Each gauge leaves calibration with its date on the outside of the case, and this is the blank that carries it. It goes on the rear part of the case, a plastic cylinder of 37.1 mm radius.

Measured from the case's rear edge, the free length runs from a screw boss that ends at 15 mm to a step at 47.2 mm, where the radius grows to 37.6 mm. The case splits into two halves along its length, 90° either side of the boss, and is opened for repair. The date must survive that.

The surface can reach 70 °C, and the gauge is handled and laid on benches. Order quantity: 3,000 a year.

Polyester film keeps its size at 70 °C and bends easily round a 37.1 mm radius, so I use a self-adhesive one, die cut. At 0.2 mm thick its surface lies 0.3 mm below the larger part of the case, which keeps it off a flat bench.

It is 24 mm wide along the case, out of the 32.2 mm between boss and step, so it can be stuck on by hand without riding up on either. Round the case it covers 58°, or 37.1 × 1.012 = 37.6 mm. That fits on one half with room to spare, and the case opens without cutting or peeling the label. The corners are rounded to 0.5 mm, which leaves no sharp point to lift.

CAD program (OpenSCAD, mm):

```openscad
// Date label, drawn as it lies on the case. z runs along the case's axis,
// from the label's own rear edge and not from the case's.

$fn = 96;

REAR_R = 37.1;
LABEL_T = 0.2;
DATE_LABEL = [58, 24, 0.5];  // arc in degrees, width, corner radius

eps = 0.01;

// Tube of wall t round a radius r, a little longer than length at both ends.
module wrap(r, t, length) {
    rotate_extrude($fn = 360)
        translate([r, -eps])
            square([t, length + 2 * eps]);
}

// Wedge over arc degrees about +y, with its four radial edges rounded.
module sector(r, arc, width, corner) {
    hull()
        for (side = [0, 1], z = [corner, width - corner])
            mirror([side, 0, 0])
                rotate([0, 0, 90 - arc / 2])
                    translate([r / 2, corner, z])
                        rotate([0, 90, 0])
                            cylinder(r = corner, h = r);
}

module label(r, arc, width, corner) {
    intersection() {
        wrap(r, LABEL_T, width);
        sector(r, arc, width, corner);
    }
}

label(REAR_R, DATE_LABEL[0], DATE_LABEL[1], DATE_LABEL[2]);
```
